Two motor leads leave a robot's wrist along its bending axis and then lie in a coil beside the forearm. The part wanted here turns with the wrist and brings the leads to the start of that coil. Distances are along the axis from the wrist's middle.

- The wrist has a 47 mm bore with its floor at 31.5 mm, and a 43 mm hole goes on from there. Two opposite notches in the floor, 8 mm wide and 3 mm deep, run from that hole out to 23.4 mm radius, where their corners are rounded to 3 mm.
- A ball bearing, 35 × 47 mm, fills the bore from 34 to 41 mm. Its inner ring stands still.
- A fixed hollow journal, 26 mm in bore, reaches from 34 to 54 mm.
- The wrist turns ±115° about it.
- The leads are 4.5 mm thick, with connectors up to 10 mm. Their coils lie at 60.5 and 66 mm and start at 16 mm radius, 45° clockwise from a notch as seen from the cover.
- Both leads must be held, so that no pull reaches the motor.
- A cover lies at 73 mm.

The guide must pass through a fixed journal while turning with the wrist, so it is a tube with a flange trapped behind the bearing. Two dogs, 2.5 mm high with 0.25 mm of play, sit in the wrist's notches and turn it; no screws are needed.

The tube is 24.6 mm outside, which leaves 0.7 mm to the journal all round. Its 21.4 mm bore passes the connectors.

The flange is 2 mm thick and ends 0.5 mm short of the bearing. Only a rim 1 mm wide can touch the outer ring. Inside it the face is 0.5 mm lower, so the still inner ring doesn't rub.

The tube ends at 54.5 mm, just past the journal. From there a finger, about a quarter of the tube's round, runs on to 69 mm beside both coils. A slot in it takes a small cable tie round both leads.

I print it in PA12 powder, because of the dogs and the finger, and tumble it smooth for the leads.

The model, in CadQuery:

```python
"""Cable guide. It turns with the wrist, behind whose bearing it is keyed, and carries the motor leads through the fixed journal to the start of their coil."""

import math
import cadquery as cq

BEARING_FLOAT = 0.5
WRIST_BEARING = (35, 47, 7)
WRIST_FACE = 41
GUIDE, GUIDE_FLANGE, GUIDE_LEDGE = (24.6, 21.4, 54.5, 69), 2, 2.5  # outside, bore, end of the tube and of the finger; thickness of the flange; height of the dogs
GUIDE_NOTCH = (16, 23.4, 8, 3)  # two in the floor of the wrist's bore take the guide's dogs: from radius, to radius, wide, corner
GUIDE_FINGER, GUIDE_TIE, GUIDE_PLAY = (-220, -118), -135, 0.25  # angles of the finger's edges and of its tie
LEAD_TIE = (2.5, 1)


def polar(r, angle):
    return r * math.cos(math.radians(angle)), r * math.sin(math.radians(angle))


GUIDE_SEAT = WRIST_FACE - WRIST_BEARING[2] - BEARING_FLOAT - GUIDE_FLANGE  # floor of the bearing's seat

outside, bore, tube_end, finger_end = GUIDE
rim, face = WRIST_BEARING[1] / 2 - GUIDE_PLAY, GUIDE_SEAT + GUIDE_FLANGE

# tube and flange, with a rounded mouth
u, v = polar(1, 225)
guide = (
    cq.Workplane("XZ")
    .moveTo(bore / 2, GUIDE_SEAT + 1)
    .threePointArc((bore / 2 + 1 + u, GUIDE_SEAT + 1 + v), (bore / 2 + 1, GUIDE_SEAT))
    .lineTo(rim, GUIDE_SEAT)
    .lineTo(rim, face)
    .lineTo(rim - 1, face)
    .lineTo(rim - 1, face - 0.5)
    .lineTo(outside / 2, face - 0.5)
    .lineTo(outside / 2, finger_end)
    .lineTo(bore / 2, finger_end)
    .close()
    .revolve(360, (0, 0), (0, 1))
)

# above the end of the tube, only the finger stays
start, end = GUIDE_FINGER[1], GUIDE_FINGER[0] + 360
middle = (start + end) / 2
guide = guide.cut(
    cq.Workplane("XY", origin=(0, 0, tube_end))
    .moveTo(*polar(outside, start))
    .threePointArc(polar(outside, middle), polar(outside, end))
    .lineTo(*polar(bore / 4, end))
    .threePointArc(polar(bore / 4, middle), polar(bore / 4, start))
    .close()
    .extrude(finger_end - tube_end)
)

# rims of the tube's end and long edges of the finger, without the short edges across the wall
guide = (
    guide.edges()
    .filter(lambda e: tube_end - 0.1 < e.Center().z < finger_end - 0.1 and e.Length() > 2)
    .fillet(0.6)
)

# dogs
inner, outer, wide, corner = GUIDE_NOTCH
dogs = (
    cq.Workplane("XY", origin=(0, 0, GUIDE_SEAT - GUIDE_LEDGE))
    .pushPoints([(0, (inner + outer) / 2), (0, -(inner + outer) / 2)])
    .rect(wide - 2 * GUIDE_PLAY, outer - inner - 2 * GUIDE_PLAY)
    .extrude(GUIDE_LEDGE + 1)
    .edges("|Z")
    .fillet(corner - GUIDE_PLAY)
)
guide = guide.union(dogs)

# slot for the tie
slot = (
    cq.Workplane("XY")
    .box(outside, LEAD_TIE[0] + 1, 2, centered=(False, True, False))
    .translate((0, 0, tube_end + 0.7))
    .rotate((0, 0, 0), (0, 0, 1), GUIDE_TIE)
)
result = guide.cut(slot)
```
